Please design the trim face for a robot's free-running track wheel. It is what the buyer sees, and should look like a bolted hub on a real tracked machine. It carries no track load.

Heights are from the wheel's middle plane, outboard positive. The disc behind it has a cup, 10.75 mm across, with its floor at 7.8 mm. From the cup's edge at 12.5 mm the disc slopes up to a flat rim at 16 mm, which starts at a radius of 19.8 mm. A plastic nose, 6.4 mm across, comes up through the cup's floor. Heat forms it into a rim 7.8 mm across, whose underside is at 9.0 mm, and this must hold the face down.

The axle's head, 7 mm across, then sits between 9.95 and 13.95 mm. A hex key must reach it, and the wheel turns round it. Stay within a radius of 23 mm and a height of 22 mm.

The stake can only hold what lies under it, so the face reaches down into the cup with a floor 1.2 mm thick, from 7.8 to 9.0 mm. Its collar is 10.6 mm across and centres the face with 0.15 mm of play. The hole above the floor starts at 8.2 mm: the 7.8 mm rim can be formed inside it, and the axle's head has 0.6 mm all round.

From the collar a dished skin rises to a lip of 20.7 mm radius, which rests on the disc's rim. Between the two it stays clear of the disc, so it sits on two places only and doesn't rock.

ABS moulds this in its own colour, without paint. The show side lies in the cavity, and the mould parts at the back of the lip. Six moulded bolt heads and a raised bead round the axle's head make the hub look bolted. The bead ends at 15.2 mm, so the axle's head stays sunk.

The part in FreeCAD (millimetres):

```python
"""Idler face. Dished hub cap. Its cup centres it in the outer disc, and the inner disc's staked rim holds its floor down."""

import math
import FreeCAD as App
import Part
from FreeCAD import Vector

DRAFT, CORE_DRAFT = 1.0, 0.6  # degrees
CORNER_R, LEAD_IN = 0.4, 0.3  # inside corners; chamfers where pieces go together
EDGE = 0.4
TREAD_OUT = 16.0
LIP_R, LIP_W, LIP_Z, LIP_H = 20.7, 1.1, 18.0, 0.5
PAD_R, PAD_Z, PAD_H = 8.2, 14.8, 0.5
STUDS, STUD_PCR, STUD_D, STUD_H = 6, 6.8, 1.6, 0.8  # moulded bolt heads
FACE_HOLE_D, BEAD_R, BEAD_H = 8.2, 5.0, 0.4  # round the axle's head
FACE_T, FACE_SEAT_R, COLLAR_D = 1.2, 18.5, 10.6
AXLE_SEAT_Z = 9.8  # under the axle's head
STAKE_D = 6.4
STAKE_H = 0.8
SEAT_L, SEAT_PLAY = 2.9, 0.15  # the collar has no draft over this length; play round the nose, on the diameter


def lean(height, degrees=DRAFT):
    """How far a drafted wall leans over that height."""
    return abs(height) * math.tan(math.radians(degrees))


DISH_TOP_R, DISH_TOP_Z, DISH_LOW_Z = LIP_R - LIP_W - LEAD_IN, LIP_Z - LIP_H, PAD_Z - PAD_H
FACE_BED_Z = DISH_LOW_Z - FACE_T
STAKE_Z = AXLE_SEAT_Z - STAKE_H
CUP_FLOOR_Z = STAKE_Z - FACE_T
STAKE_HOLE_R = (STAKE_D + SEAT_PLAY) / 2
DISH = [(LIP_R, TREAD_OUT), (LIP_R - lean(LIP_Z - TREAD_OUT, 3), LIP_Z - LEAD_IN), (LIP_R - EDGE, LIP_Z), (LIP_R - LIP_W, LIP_Z),
        (DISH_TOP_R, DISH_TOP_Z), (PAD_R, DISH_LOW_Z), (PAD_R - PAD_H / 2, PAD_Z)]


def studs(z):
    heads = []
    for i in range(STUDS):
        angle = 2 * math.pi * i / STUDS
        centre = Vector(STUD_PCR * math.cos(angle), STUD_PCR * math.sin(angle), z)
        heads.append(Part.makeCone(STUD_D / 2, STUD_D / 2 - lean(STUD_H, 5), STUD_H, centre))
    return heads


hole_r, collar_r = FACE_HOLE_D / 2, COLLAR_D / 2
collar_top_r = collar_r + lean(FACE_BED_Z - CUP_FLOOR_Z, CORE_DRAFT)
section = DISH + [
    (BEAD_R + BEAD_H / 2, PAD_Z), (BEAD_R, PAD_Z + BEAD_H), (hole_r + lean(PAD_Z + BEAD_H - STAKE_Z), PAD_Z + BEAD_H),
    (hole_r, STAKE_Z), (STAKE_HOLE_R, STAKE_Z), (STAKE_HOLE_R, CUP_FLOOR_Z),
    (collar_r - LEAD_IN, CUP_FLOOR_Z), (collar_r, CUP_FLOOR_Z + LEAD_IN), (collar_r, CUP_FLOOR_Z + SEAT_L + LEAD_IN),
    (collar_top_r, FACE_BED_Z), (PAD_R, FACE_BED_Z), (FACE_SEAT_R, TREAD_OUT)]
outline = Part.makePolygon([Vector(r, 0, z) for r, z in section + section[:1]])
cap = Part.Face(outline).revolve(Vector(0, 0, 0), Vector(0, 0, 1), 360)

# inside corner where the collar meets the face
corner = [e for e in cap.Edges if isinstance(e.Curve, Part.Circle)
          and abs(e.Curve.Center.z - FACE_BED_Z) < 1e-4 and abs(e.Curve.Radius - collar_top_r) < 1e-4]
cap = cap.makeFillet(CORNER_R, corner)

result = cap.multiFuse(studs(PAD_Z)).removeSplitter()
Part.show(result)
```
